- Holds a 38 g lithium cell down in its cradle in a household robot, also when the parcel is dropped.
- Heights are from the cell's axis, which lies level.
- Cell: 18.6 mm across; the cradle also takes packs of 19 mm, whose top is then at 9.7.
- Two posts with pilots for tapping screws 2.6 × 8, 7.2 mm deep, stand 13 mm either side of the axis, tops at 10.7.
- A self-adhesive foam ring, 11 mm across and 2 mm thick, goes between strap and cell. It presses with up to about 8 N and must not creep out along the cell.
- No hard edge may touch the cell's sleeve.
- The cell can be changed with a screwdriver.
- 100,000 a year.

A flat plate across the two posts is enough: 1.6 mm ABS, 17 mm wide, with round ears and 2.9 mm holes at 26 mm. Lying on the posts, it leaves 10.7 − 9.3 = 1.4 mm for the 2 mm foam, so the foam is squeezed by 30 %. Its 8 N bend the plate with 8 × 26 / 4 = 52 N mm, or about 7 MPa on 17 × 1.6 mm.

Two ribs under the plate, 12.6 mm apart, frame the foam so that it cannot wander along the cell. They are hollowed to a 10.1 mm radius about the cell's axis. That leaves 0.8 mm to the normal cell and about 0.4 mm to the largest pack, so at rest nothing on the strap's side but foam touches the sleeve. A drop that stops the cell at 100 times gravity makes it push with 0.038 × 981 = 37 N, far over the foam's 8 N, and it can then reach the ribs, whose edges are drawn sharp. Round the edges of their hollows to 0.3 mm before the tool is made, and no more: at the middle the ribs stand only 10.7 − 10.1 = 0.6 mm below the plate, and need an upright wall there to hold the foam.

The plate and ribs mould in a straight pull. In such a drop the 37 N bend the plate with 37 × 26 / 4 = 240 N mm, or about 33 MPa, not far below the 40 MPa or so at which ABS yields. Drop strength is still to be tested.

CAD program (OpenSCAD, mm):

```openscad
/*
Cell strap.

z = 0 is the plate's underside, 10.7 mm above the cell's axis, which runs along y.
CELL_Z and STRAP_Z are heights from the floor.
*/

$fn = 96;

WALL = 1.6;  // plate
THIN = 1.4;  // ribs
DRAFT = 1;  // degrees, on the ribs
FOAM_FITTED = 1.4;
CLEAR_D = 2.9;
EAR_D = 7.5;
CELL_D = 18.6;
CELL_Z = 29;
CRADLE_D = 19.4;
STRAP_PITCH = 26;
STRAP_W = 17;
STRAP_Z = CELL_Z + CELL_D / 2 + FOAM_FITTED;

module rounded_rectangle(length, width, corner) {
    offset(r = corner)
        square([length - 2 * corner, width - 2 * corner], center = true);
}

// Extrudes a rectangle down from z = 0, narrowing by the draft on its way.
module drafted_rib(length, width, depth, draft) {
    inset = 2 * depth * tan(draft);
    mirror([0, 0, 1])
        linear_extrude(height = depth, scale = [1 - inset / length, 1 - inset / width])
            square([length, width], center = true);
}

module plan() {
    difference() {
        union() {
            rounded_rectangle(CRADLE_D + 1, STRAP_W, 2);
            hull()
                for (side = [-1, 1])
                    translate([side * STRAP_PITCH / 2, 0])
                        circle(d = EAR_D);
        }
        for (side = [-1, 1])
            translate([side * STRAP_PITCH / 2, 0])
                circle(d = CLEAR_D);
    }
}

difference() {
    union() {
        linear_extrude(height = WALL)
            plan();
        // ribs that frame the pad and, at rest, stay clear of the cell
        for (side = [-1, 1])
            translate([0, side * (STRAP_W / 2 - 1.5), 0])
                drafted_rib(15, THIN, 3.5, DRAFT);
    }
    translate([0, 0, CELL_Z - STRAP_Z])
        rotate([90, 0, 0])
            cylinder(r = CRADLE_D - CELL_D / 2, h = 2 * STRAP_W, center = true);
}
```
